Six curved panes form a lantern's body. I need the upright that holds a pane's left edge, seen from outside: six a lantern, 12,000 a year, outdoors.

Heights are from the flat ring on which it stands; a flat soffit rests on it at 212 mm. Its inner corner follows an arc of 355 mm radius in the vertical plane through the lantern's axis and that corner. The arc's centre is 188 mm up and 232.5 mm beyond the axis. The next pane's upright meets it along this line. The pane's normal stands 26° from that plane at the bottom and 30° at the top.

The glass is 2 mm thick at the edge, and a bevel thickens it to 3 mm over the first 12 mm. It needs 0.7 mm of packing behind, 1 mm round the edge and at least 1 mm for sealant outside. Wind puts about 8 N sideways on each upright, with both ends held.

The pane's edge needs a groove, so I use brass channel, 5 x 5 mm with 0.5 mm walls, its lips toward the glass. The 4 mm inside takes packing, glass and a sealant slit of 1 mm or more. The 5 mm depth laps the pane by 3.5 mm, with 1 mm left round its edge.

The channel is bent on a form that keeps its inner corner on one plane arc and turns it with the glass: 26° to the corner plane at the foot, 29° halfway and 30° at the head. With a constant skew of 29° the lips lean almost 3° toward the glass near the foot, and the slit's mouth is only about 0.75 mm wide, 0.25 mm too narrow for the sealant. An even turn from 26 to 30° pinches the packing by 0.1 mm halfway. Turned with the glass, the mouth keeps 4 - 0.7 - 2.3 = 1 mm all the way. If the turn springs back off the form, about 7 N mm brings it true again for soldering.

The upright at the pane's right edge needs the same turn in the other hand, and I ask its designer for it. The rails along the pane's top and bottom end on the uprights' lips. I ask their designer to cut those ends square to the glass: cut for 29°, they stand 0.3 mm off the outer lip at the foot and foul it by 0.03 mm at the head.

The ends are milled after bending, in the planes of ring and soffit, so that the whole U stands flat on both.

With fixed ends the bending moment is 8.3 x 212 / 2 = 880 N mm. In the weak direction that is about 157 MPa, against some 250 MPa. This holds only if the uprights share the wind evenly, so a finished body should be loaded.

The part in CadQuery (millimetres):

```python
"""Body left stile.

Heights in the constants are from the lantern's base, 89.75 mm below the ring's top face.
The solid's origin is the arc's centre; its foot points toward +Y and its lips toward +Z.
"""

import cadquery as cq
from math import asin, cos, degrees, radians, sin

HEAVY = 3.04
SEAM = 0.05
NECK_Z = 84
RING_T = 1.21
GASKET_FITTED = 1.5
FLOOR_Z = NECK_Z + HEAVY
RING_Z = FLOOR_Z + GASKET_FITTED
SOFFIT_Z = 302
# The body's frame: the arc's centre height, radius and mean skew, and the plates below and above
Z, RADIUS, SKEW = 278, 355, radians(29)
FOOT, HEAD = RING_Z + RING_T + SEAM, SOFFIT_Z
CHANNEL, CHANNEL_WALL = 5, 0.5


def stile_leans():
    """Before it is trimmed, the stile's whole section runs past both plates."""
    reach = (-CHANNEL * sin(SKEW), CHANNEL * cos(SKEW))
    foot = min(asin((FOOT - Z) / (RADIUS + d)) for d in reach)
    head = max(asin((HEAD - Z) / (RADIUS + d)) for d in reach)
    return foot - 0.5 / RADIUS, head + 2.5 / RADIUS


def skew(lean):
    """From the corner plane to the pane's normal: 26 degrees at the foot, 30 at the head."""
    half = sin(radians(30))  # seen from above, a hexagon's corner plane stands 30 degrees off the pane's normal
    return asin(half * cos(lean) / (1 - (half * sin(lean)) ** 2) ** 0.5)


def channel(lean):
    """The U at that lean, true to the glass: (radius, height) of its corners."""
    turn = skew(lean)
    low, high = CHANNEL_WALL, CHANNEL - CHANNEL_WALL
    corners = [
        (0, 0), (CHANNEL, 0), (CHANNEL, low), (low, low),
        (low, high), (CHANNEL, high), (CHANNEL, CHANNEL), (0, CHANNEL),
    ]
    return [
        (RADIUS - x * sin(turn) + y * cos(turn), SEAM / 2 + x * cos(turn) + y * sin(turn))
        for x, y in corners
    ]


def make_stile():
    """Turned with the glass, and trimmed so that the whole U stands flat on each plate."""
    foot, head = stile_leans()
    middle = degrees((foot + head) / 2)
    sections = []
    for n in range(9):
        lean = foot + (head - foot) * n / 8
        section = cq.Workplane("XZ").polyline(channel(lean)).close()
        sections.append(section.rotate((0, 0, 0), (0, 0, 1), middle - degrees(lean)).val())
    stile = cq.Workplane("XY").add(cq.Solid.makeLoft(sections))
    # The space between the plates, in the stile's coordinates
    between = (
        cq.Workplane("XY")
        .box(2 * RADIUS, HEAD - FOOT, 4 * CHANNEL)
        .translate((RADIUS, Z - (FOOT + HEAD) / 2, 0))
        .rotate((0, 0, 0), (0, 0, 1), middle)
    )
    return stile.intersect(between)


body_left = make_stile()

result = body_left
```
